A toy robot's cannon arm ends in a cluster of gun barrels. The cluster is a separate insert, caught between the two halves of the forearm when these are screwed together.

Taking the upper face of the forearm's groove as zero and measuring toward the tip:
- the groove is 1.8 mm high at its mouth and 1.6 mm at its deepest; it is 20.1 mm in diameter, with two flats 18.4 mm apart;
- beyond it a round bore of 17.9 mm runs to the nose, which ends at 9.1 mm;
- the barrels should stand well clear of the nose, so that they read as a cluster from across a room.

The insert must not turn, and must stay in at a 67 N pull. It fires nothing. Children will drop the toy on it, so there should be no thin or sharp tips. It matches a translucent blue forearm. We need 100,000 a year.

Five barrels on a 5.5 mm radius fill the 17.9 mm bore: at 6.6 mm each they measure 17.6 mm over all. They stand 17 mm above the flange's back, about 8 mm beyond the nose.

Thin separate tubes would snap in a fall, so a core of about 12 mm joins them almost to their tips. Each bore is 4.2 mm at the mouth and blind, which leaves a little over 1 mm of wall at the tip. A further blind hole in the middle keeps the core from becoming a thick lump that sinks.

The flange is 19.8 mm across and 1.4 mm thick, with flats at 17.8 mm that stop it turning. It bears on the nose along two arcs of roughly 45 mm² in all, so a 67 N pull gives only about 1.5 MPa. The barrels and their bores taper by 0.6 degrees, so tinted ABS can be injection moulded in a plain two-part mould.

CAD program (OpenSCAD, mm):

```openscad
// Muzzle.

$fn = 96;

eps = 0.01;

seat = -80;
tip = -97;
barrels = 5;
circle_r = 5.5;
d = 6.6;
bore = 4.2;
flange = 19.8;
flats = 17.8;
flange_t = 1.4;

length = seat - tip;
taper = length * tan(0.6);

module polar_locations(radius, count, start = 0) {
    for (i = [0 : count - 1])
        rotate([0, 0, start + i * 360 / count])
            translate([radius, 0, 0])
                children();
}

// The cluster of barrels, pointing up from its flange.
module muzzle() {
    difference() {
        union() {
            linear_extrude(flange_t)
                intersection() {
                    circle(d = flange);
                    square([flats, 30], center = true);
                }
            polar_locations(circle_r, barrels, 90)
                cylinder(h = length, r1 = d / 2, r2 = d / 2 - taper);
            cylinder(h = length - 0.5, r1 = circle_r + 0.6, r2 = circle_r + 0.3);
        }
        // The bores stop at the flange and run out past the tip.
        translate([0, 0, flange_t]) {
            polar_locations(circle_r, barrels, 90)
                cylinder(h = length, r1 = bore / 2 - taper, r2 = bore / 2);
            cylinder(h = length, r1 = 1.8, r2 = 2.1);
        }
    }
}

muzzle();
```
